Two small bevel-gear shafts in a robot's wrist must each go in as a finished unit. The carrier for shaft and bearings is needed, the same for both places, so 400 a year. Positions are measured along the shaft from the crossing of the gear axes. The housing has a 74 mm bore that ends outward at a flat face at 90, and a shim of 0.5 mm nominal lies on this face. Two ball bearings of 25 x 52 x 15 stand from 42 to 57 and from 97 to 112. In one place a spur gear 114 across turns beyond 118. An M8 screw in the shaft's end clamps its hub against the shaft's step at 112. In the other, the room outside the face is 128 mm across. The teeth push with about 0.8 kN, in either direction, in grease.

Both bearing seats have to be in line, so they are bored in one piece, turned from C45. Between the seats the bore is 46 mm, and its two ends are the shoulders for the outer rings.

The outer bearing's inner ring ends at 112 too, level with the shaft's step. With a flat hub, a ring that stands a few hundredths proud would take the screw's pull, over 10 kN, through the balls, and these bearings are rated for 7.8 kN at rest. So the spur gear's designer is asked to turn the hub's face back by 0.3 mm outside a diameter of 25 mm. The hub then rests on the shaft alone, and no sleeve is needed between the inner rings. The ring stays in place by its press fit: 0.01 mm on the shaft holds about 2 kN, against 0.8 kN from the teeth.

The pilot is 73.95 across, for a close fit in the housing. Ahead of it the nose narrows to 66, so it enters the bore freely and still has 7 mm of wall round the bearing.

The flange is 120 mm, which goes into the 128 mm room with 4 mm to spare all round. It starts at 90.5, on the shim, and ends at 114, which covers the outer bearing and leaves 4 mm to the turning gear. Six M8 screws on a 98 mm circle hold it. Their heads are sunk by their full 8 mm, so nothing stands out toward that gear. The load is small; position is what counts, and the shim sets it.

The model, in build123d:

```python
"""Near cartridge. Carries a small mitre."""

import math
from typing import NamedTuple
from build123d import *

LEAD = 0.5
PLAY = 0.05
TUBE_PLAY = 0.25
SNUG = 0.01
SLIDING = 0.02
SHIM = 0.5  # under each mitre cartridge; it is chosen at assembly, for the teeth's contact and backlash
THREADS = {  # ISO metric: pitch, tap drill, clearance hole, counterbore, ISO 4762 head, key
    3: (0.5, 2.5, 3.4, 6.5, 5.5, 2.5), 4: (0.7, 3.3, 4.5, 8, 7, 3), 5: (0.8, 4.2, 5.5, 10, 8.5, 4),
    6: (1, 5, 6.6, 11, 10, 5), 8: (1.25, 6.8, 9, 14, 13, 6), 10: (1.5, 8.5, 11, 17.5, 16, 8),
    12: (1.75, 10.2, 13.5, 20, 18, 10), 16: (2, 14, 17.5, 26, 24, 14)}
PLUG_THREADS = {8: (1, 7, 8), 12: (1.5, 10.5, 10)}  # grease plugs DIN 906: pitch, tap drill, length
J1_SEAL = 385
CABLE_TUBE = 110
PIN = 50
PIN_BEARING = 80
PIN_BEARING_WIDTH = 40
NEAR_FLOOR = -112
BODY_NEAR = 82
NEAR_SHAFT, FAR_SHAFT = (42, 112), (60, 157)  # outer faces of their two bearings
NEAR_SEAT, TRUNNION_SEAT, FAR_SEAT, DRIVE_SEAT, DRIVE_SHAFT = 90, 75, 135, 185, (60, 118)
TRUNNION, NEAR_PILOT, FAR_PILOT, FAR_FLANGE = 120, 74, 106, 146
TRUNNION_SPIGOT, TRUNNION_FLOAT, TRUNNION_GROOVE, CARTRIDGE_GROOVE = 116, 1.5, 77.5, 175  # its O-ring shuts in the shim and the screws


class Reducer(NamedTuple):
    """Catalogue sizes of a cycloidal reducer. Its output face is z = 0."""
    length: float
    carrier: float
    body: float
    flange: float
    flange_at: tuple
    front: float
    sun: float
    ratio: int
    torque: float
    kilos: float
    nose: float = 0  # the case in front of its flange, where that differs from the body


REDUCERS = {
    1: Reducer(105, 320, 355, 444, (-51, -89), -10, 160, 50, 9800, 72),
    2: Reducer(131, 275, 310, 395, (-33, -113), -30, 52, 240, 17500, 102),  # bears 15 kN m of tilt and 46 kN across
    3: Reducer(130, 253, 284, 325, (-9, -52), -9, 52, 220, 12250, 57),
    4: Reducer(96, 168, 200, 270, (-30, -48), -7, 92, 41, 2450, 25, 236),
    5: Reducer(74, 130, 160, 189, (-47, -67), -20, 34, 51, 1960, 9.5),
    6: Reducer(68, 104, 128, 176, (-26, -47), -6, 36, 57, 1030, 8, 160)}
BEARINGS = {"6003": (17, 35, 10), "6205": (25, 52, 15), "6905": (25, 42, 9), "6908": (40, 62, 12), "6911": (55, 80, 13), "3911": (55, 80, 19),
            "3820": (100, 125, 19), "6824": (120, 150, 16), "pin": (PIN, PIN_BEARING, PIN_BEARING_WIDTH)}
RING_GROOVES = {2: (1.7, 2.7), 3: (2.5, 4)}  # by cord: depth and width
OIL_SEALS = {  # DIN 3760: bore, outside, width
    "J1 outer seal": (REDUCERS[1].body, J1_SEAL, 15), "Cable tube seal": (CABLE_TUBE, 130, 12), "Trunnion seal": (TRUNNION, 140, 7.5),
    "J4 wheel seal": (95, 120, 12), "J5 wheel seal": (55, 72, 8), "Outer mitre seal": (55, 85, 8), "Inner shaft seal": (25, 35, 7)}
NEAR = Rot(90, 0, 0)
FLIP = Rot(180, 0, 0)


def lift(z):
    return Pos(0, 0, z)


def polar(radius, angle):
    return radius * math.cos(math.radians(angle)), radius * math.sin(math.radians(angle))


def circle_of(count, diameter, first=0):
    return [polar(diameter / 2, first + 360 * k / count) for k in range(count)]


def rounded(corners):
    """The arcs (x, y, radius) that round a polygon's corners (x, y, radius); hollow ones come out negative."""
    if sum(a[0] * b[1] - a[1] * b[0] for a, b in zip(corners, corners[1:] + corners[:1])) < 0:
        corners = corners[::-1]
    arcs = []
    for k, (x, y, radius) in enumerate(corners):
        back, on = ((Vector(*corners[i % len(corners)][:2]) - Vector(x, y)).normalized() for i in (k - 1, k + 1))
        centre = Vector(x, y) + (back + on) * (radius / abs(back.cross(on).Z))
        arcs.append((centre.X, centre.Y, math.copysign(radius, on.cross(back).Z)))
    return arcs


def tangents(arcs, inset=0):
    """From each arc to the next, anticlockwise: where the straight begins and ends, and the radius that follows it."""
    runs = []
    for (x0, y0, r0), (x1, y1, r1) in zip(arcs, arcs[1:] + arcs[:1]):
        out = Vector(*polar(1, math.degrees(math.atan2(y1 - y0, x1 - x0) - math.acos((r0 - r1) / math.hypot(x1 - x0, y1 - y0)))))
        runs.append((Vector(x0, y0) + out * (r0 - inset), Vector(x1, y1) + out * (r1 - inset), r1 - inset))
    return runs


def outline(arcs, inset=0, z=0):
    """The wire that lies round the arcs as a belt does round wheels."""
    if len(arcs) == 1:
        return Wire.make_circle(arcs[0][2] - inset, Plane((*arcs[0][:2], z)))
    runs, edges = tangents(arcs, inset), []
    for (a, b, radius), (c, _, _) in zip(runs, runs[1:] + runs[:1]):
        edges += [Edge.make_line(a, b)] + ([Edge.make_tangent_arc(b, b - a, c)] if abs(radius) > 1e-6 else [])
    return lift(z) * Wire(edges)


def rod(diameter, z0, z1):
    return Solid.make_cylinder(diameter / 2, abs(z1 - z0), Plane((0, 0, min(z0, z1))))


def spun(corners):
    """A solid of revolution about z from the corners (radius, z) or (radius, z, rounding) of its section."""
    return Solid.revolve(NEAR * Face(outline(rounded([(*c, 0)[:3] for c in corners]))), 360, Axis.Z)


def stepped(start, outside, inside=(), lead=LEAD, sharp=()):
    """The section of a turned piece: from z = start, steps (diameter, z of its end) outside and inside; a third number is the diameter at the end of a cone.
    Square edges that stand out are chamfered, but not those of the diameters in sharp."""
    def side(steps):
        levels = [start] + [step[1] for step in steps]
        return list(dict.fromkeys((d / 2, z) for k, (first, _, *last) in enumerate(steps) for d, z in zip((first, *(last or [first])), levels[k:])))
    points = side(outside) + side(inside or [(0, outside[-1][1])])[::-1]
    way, section = math.copysign(1, outside[-1][1] - start), []
    for before, here, after in zip(points[-1:] + points, points, points[1:] + points[:1]):
        back, on = Vector(*before) - Vector(*here), Vector(*after) - Vector(*here)
        if lead and 2 * here[0] not in (0, *sharp) and way * on.cross(back).Z > 0 and abs(on.dot(back)) < 1e-6 and min(back.length, on.length) > 3.2 * lead:
            section += [tuple(Vector(*here) + v.normalized() * lead)[:2] for v in (back, on)]
        else:
            section.append(here)
    return section


def ring_groove(pilot, z):
    """The steps of a pilot as far as the end of the groove, which begins at z, for an O-ring of 2 that seals in a bore of the next whole size."""
    depth, width = RING_GROOVES[2]
    return [(pilot, z), (math.ceil(pilot) - 2 * depth, z + width)]


def turn(section):
    """Revolves a section into the part that is being built."""
    add(spun(section))


def remove(*solids):
    add(list(solids), mode=Mode.SUBTRACT)


class Hole(NamedTuple):
    """A hole that runs down the place's -z. Kinds: through, blind, flat, reamed, tapped, countersunk."""
    place: Location
    kind: str
    d: float
    depth: float
    thread: float = 0  # length of a blind thread
    above: float = 0  # metal that it also clears above its place
    fine: bool = False  # it takes a grease plug

    def pitch_and_core(self):
        return (PLUG_THREADS if self.fine else THREADS)[self.d][:2]

    def solid(self):
        if self.thread:
            section = stepped(self.above, [(self.d, -self.thread), (self.pitch_and_core()[1], -self.depth)], lead=0)
        elif self.kind == "countersunk":
            section = [(0, 0), (self.d / 2, 0), (0, -self.d / 2)]
        else:
            return self.place * rod(self.d, self.above, -self.depth)
        return self.place * spun(section)


def tapped(place, size, thread, above=0):
    return Hole(place, "tapped", size, thread + 2 * THREADS[size][0], thread, above)


class Screws(NamedTuple):
    """A set of screws. Each head bears at a place's origin; grip is the way from there to the thread, sunk the depth of its counterbore."""
    size: int
    length: float
    places: list
    grip: float
    sunk: float = 0
    standard: str = "ISO4762"
    washer: tuple = (0, 0, 0)  # under each head, and part of the grip

    def at(self, frame):
        return self._replace(places=[frame * p for p in self.places])

    def within(self, frame):
        return self.at(frame.inverse())

    def clear(self, depth=None):
        (_, _, hole, bore, _, _), (_, outside, under) = THREADS[self.size], self.washer
        bores = [Hole(p * lift(self.sunk), "flat", outside + LEAD if under else bore, self.sunk + under) for p in self.places if self.sunk]
        return bores + [Hole(p * lift(-under), "through", hole, depth or self.grip - under) for p in self.places]

    def tap(self, wall=0):
        """Their blind threads, or threads right through a wall."""
        thread = math.ceil(self.length - self.grip + 1.5 * THREADS[self.size][0])
        return [Hole(p * lift(-self.grip), "tapped", self.size, wall) if wall else tapped(p * lift(-self.grip), self.size, thread) for p in self.places]


def screws(size, length, spots, head, face, sunk=0, standard="ISO4762", washer=(0, 0, 0)):
    """Screws along z at the spots: their heads bear at z = head, and their threads begin at z = face."""
    return Screws(size, length, [Pos(x, y, head) * (FLIP if face > head else Rot()) for x, y in spots], abs(face - head), sunk, standard, washer)


def machine(cuts=(), holes=()):
    """Takes the cuts and holes out of the part that is being built."""
    for cut in cuts:
        add(cut.solid(), mode=Mode.SUBTRACT, clean=not holes)
    if holes:
        remove(*[hole.solid() for hole in holes])


NEAR_CARTRIDGE_SCREWS = screws(8, 30, circle_of(6, 98), NEAR_SEAT + 16, NEAR_SEAT, 8)
TRUNNION_SCREWS = screws(8, 30, circle_of(6, 98), TRUNNION_SEAT + 16, TRUNNION_SEAT, 25)
FAR_CARTRIDGE_SCREWS = screws(8, 30, circle_of(6, 126), FAR_SEAT + 16, FAR_SEAT, 8)
DRIVE_CARTRIDGE_SCREWS = screws(8, 30, circle_of(6, 126), DRIVE_SEAT + 16, DRIVE_SEAT, 8)
ROOT_FAR = 111
SUPPORT_FLOOR = -NEAR_FLOOR - BEARINGS["6824"][2]
TRUNNION_SEAL_FLOOR = SUPPORT_FLOOR - 8
SEAL_GAP = 6


def bearing_bores(name, span, shoulder, beyond=2):
    _, outside, width = BEARINGS[name]
    return [(outside - SNUG, span[0] + width), (shoulder, span[1] - width), (outside - SNUG, span[1] + beyond)]


NEAR_NOSE, NEAR_END = (66, 60), NEAR_SHAFT[1] + 2
TRUNNION_LAND, TRUNNION_END = TRUNNION - SLIDING, NEAR_SHAFT[1] + 4  # of the trunnion, a sister piece, on whose land a support bearing floats
CARTRIDGES = {
    "near": (stepped(NEAR_SHAFT[0], [NEAR_NOSE, (NEAR_PILOT - PLAY, NEAR_SEAT + SHIM), (TRUNNION, NEAR_END)], bearing_bores("6205", NEAR_SHAFT, 46)), NEAR_CARTRIDGE_SCREWS.clear()),
    "trunnion": (stepped(NEAR_SHAFT[0], [NEAR_NOSE, (NEAR_PILOT - PLAY, TRUNNION_SEAT + SHIM), *ring_groove(TRUNNION_SPIGOT - TUBE_PLAY, TRUNNION_GROOVE), (TRUNNION_SPIGOT - TUBE_PLAY, BODY_NEAR + 1),
                                         (TRUNNION_SPIGOT - TUBE_PLAY, TRUNNION_SEAL_FLOOR - 1, TRUNNION_LAND), (TRUNNION_LAND, TRUNNION_FLOAT - NEAR_FLOOR), (TRUNNION + 6, TRUNNION_END)],
                         bearing_bores("6205", NEAR_SHAFT, 46, TRUNNION_END - NEAR_SHAFT[1])), TRUNNION_SCREWS.clear()),
    "far": (stepped(FAR_SHAFT[0], [(70, ROOT_FAR), (FAR_PILOT - PLAY, FAR_SEAT + SHIM), (FAR_FLANGE, FAR_SHAFT[1] + 2)], bearing_bores("6205", FAR_SHAFT, 46)), FAR_CARTRIDGE_SCREWS.clear()),
    "drive": (stepped(DRIVE_SHAFT[0], [(FAR_PILOT - 8, DRIVE_SEAT - 20), *ring_groove(FAR_PILOT - PLAY, CARTRIDGE_GROOVE), (FAR_PILOT - PLAY, DRIVE_SEAT + SHIM), (FAR_FLANGE, DRIVE_SEAT + 24)],
                      [*bearing_bores("6911", DRIVE_SHAFT, 73, SEAL_GAP), (OIL_SEALS["Outer mitre seal"][1], DRIVE_SEAT + 24)], 0.6), DRIVE_CARTRIDGE_SCREWS.clear())}
section = CARTRIDGES["near"][0]
cuts = ()
holes = CARTRIDGES["near"][1]

with BuildPart() as piece:
    turn(section)
    machine(cuts, holes)

result = piece.part
```
